The right tail surface of a drone steers with a hinged flap, and this piece forms the flap's lower side and ends beneath a flat upper sheet 0.8 mm thick. From the inner end of the hinge line, which runs along the upper sheet's front edge, the flap is 365 mm long and 52 mm deep, and its surfaces meet at the trailing edge at 12.7°. It swings 28° up and 20° down without touching the fixed fin ahead, whose lower skin ends 1.4 mm in front of the hinge line; a control horn 2 mm thick passes through it 288 mm out, from 14 to 30 mm behind the hinge, to stand on the upper sheet. Air at 80 km/h loads the flap with about 6 N; 300 a year are needed.

A flap needs torsional stiffness at very little mass, so I make it a hollow wedge: an open tray closed by the flat upper sheet. The tray is vacuum-formed ABS, 0.8 mm thick.

Its front wall starts 9 mm behind the hinge line and stands square to the lower face. That gives two things. At 20° down the lower front corner is still over 5 mm behind the hinge line, clear of the fin. And the wall leans 12.7° outwards towards the open side, so the forming comes off its tool. The end walls lean by 4° for the same purpose.

The tray is about 10 mm deep at the front and runs out to the trailing edge. The horn passes through a slot 2.2 mm wide and about 18 mm long, so it can be bonded to both the tray and the upper sheet.

CAD program (FreeCAD, mm):

```python
"""Right ruddervator tray.

x runs outboard, with the flap's inner end at 11.5; y runs forward from the trailing edge, with the hinge line at 52;
z runs up from the underside of the upper sheet.
"""

import math
import FreeCAD as App
import Part
from FreeCAD import Vector

SKIN = 0.8  # wing and tail
GLUE = 0.1  # bond line
DRAFT = 2  # degrees; the end walls lean by twice this
THIN_PLATE = 2
FOIL_TOP = [(0, 3.5), (0.4, 4.6), (1.25, 5.5), (2.5, 6.45), (5, 7.85), (10, 9.6), (20, 11.3), (30, 11.7), (40, 11.3), (50, 10.3), (60, 8.8), (68, 7.2)]
WEDGE = math.degrees(math.atan(FOIL_TOP[-1][1] / (100 - FOIL_TOP[-1][0])))  # of all trailing edges
X0, X1 = 11.5, 376.5
CHORD = 52
HORN = 300
HINGE_THICK = 0.5
COVE = 9
FAR = 400  # past any piece's edge


def tan(degrees):
    return math.tan(math.radians(degrees))


def cos(degrees):
    return math.cos(math.radians(degrees))


def prism(points, direction):
    return Part.Face(Part.makePolygon(points + points[:1])).extrude(direction)


def flap_body(inset=0, top=-GLUE):
    """The wedge under a control surface's upper skin."""
    slope = tan(WEDGE)
    # the floor is z = floor - slope * y, the front wall y = front + slope * z
    floor = (inset - SKIN) / cos(WEDGE)
    front = CHORD - COVE + slope * HINGE_THICK / 2 - inset / cos(WEDGE)
    low = (floor - slope * front) / (1 + slope ** 2)
    side = prism([
        Vector(0, (floor - top) / slope, top),
        Vector(0, front + slope * low, low),
        Vector(0, front + slope * top, top),
    ], Vector(FAR, 0, 0))

    # end walls, leaning inwards as they go down
    lean = tan(2 * DRAFT)
    wall = inset / cos(2 * DRAFT)
    bottom = top - 30
    ends = prism([
        Vector(X0 + wall - lean * bottom, -FAR / 2, bottom),
        Vector(X1 - wall + lean * bottom, -FAR / 2, bottom),
        Vector(X1 - wall + lean * top, -FAR / 2, top),
        Vector(X0 + wall - lean * top, -FAR / 2, top),
    ], Vector(0, FAR, 0))
    return side.common(ends)


def horn_slot():
    r = THIN_PLATE / 2 + GLUE
    y = CHORD - COVE - 13
    y0, y1 = y - 8, y + 8
    z = -30
    return Part.Face(Part.Wire([
        Part.LineSegment(Vector(HORN + r, y0, z), Vector(HORN + r, y1, z)).toShape(),
        Part.Arc(Vector(HORN + r, y1, z), Vector(HORN, y1 + r, z), Vector(HORN - r, y1, z)).toShape(),
        Part.LineSegment(Vector(HORN - r, y1, z), Vector(HORN - r, y0, z)).toShape(),
        Part.Arc(Vector(HORN - r, y0, z), Vector(HORN, y0 - r, z), Vector(HORN + r, y0, z)).toShape(),
    ]))


def make_right_ruddervator_tray():
    tray = flap_body().cut(flap_body(SKIN, 1))
    tray = tray.common(Part.makeBox(FAR, FAR, 60, Vector(0, -SKIN, -30)))
    return tray.cut(horn_slot().extrude(Vector(0, 0, 60)))


result = make_right_ruddervator_tray()
Part.show(result)
```
